- One of fourteen boards that form the top of a stone saw's table. The slab lies on them, and the diamond blade cuts through the slab and about 2 mm into them.
- They lie side by side at a pitch of 230, running from front to rear over a table 2,000 deep.
- They rest on steel tubes 100 wide, centred at 50, 680, 1,320 and 1,950 from the front edge.
- The first and last tubes have one M6 thread per slat on its centreline, through a 6 mm wall.
- Upright and at its lowest stop, the blade reaches 20 below the table's surface. Tilted, the controls keep it from going deeper than that. It must never touch metal.
- Load: 11.9 kN of stone over all of them. The table also tips to 85 degrees.
- Always wet. Worn slats are replaced by the user.
- 1,680 a year.

The slat gets cut every day, so it should be cheap to replace and soft on the blade. Pine does both, and any timber yard can supply it: a plain board 200 x 70 x 2,000, sawn to length with two holes. The 30 mm gaps left at the 230 pitch drain the slurry.

Strength hardly matters. Each slat carries about 850 N over spans of 640 at most, which stresses the wood by well under 1 MPa.

The thickness comes from the blade. Each end screw sits in a 28 mm hole sunk 31.5 deep, wide enough for a 25 mm washer that keeps the head from pulling into wet wood. With washer and head in place, the metal starts 24 below the surface, 4 deeper than the blade can go. Under the washer 38.5 mm of wood remains, which an M6 x 50 screw passes with enough length left for the tube's wall.

The part in CadQuery (millimetres):

```python
"""Slat. The origin is the middle of its underside; the table's front edge lies at y = -1000."""

import cadquery as cq

CLEAR = {4: 4.5, 5: 5.5, 6: 6.6, 8: 9, 10: 11, 12: 13.5, 16: 17.5}  # ISO 273, medium
TABLE_D = 2000
TABLE_TUBE = (100, 100, 6)
TUBE = TABLE_TUBE[0]
SLAT_W = 200
SLAT_T = 70
SLAT_SINK_D, SLAT_SINK = 28, 31.5  # the screws lie below the blade's reach

ends = [(0, -(TABLE_D - TUBE) / 2), (0, (TABLE_D - TUBE) / 2)]

result = (
    cq.Workplane("XY")
    .box(SLAT_W, TABLE_D, SLAT_T, centered=(True, True, False))
    .faces(">Z")
    .workplane()
    .pushPoints(ends)
    .cboreHole(CLEAR[6], SLAT_SINK_D, SLAT_SINK)
)
```
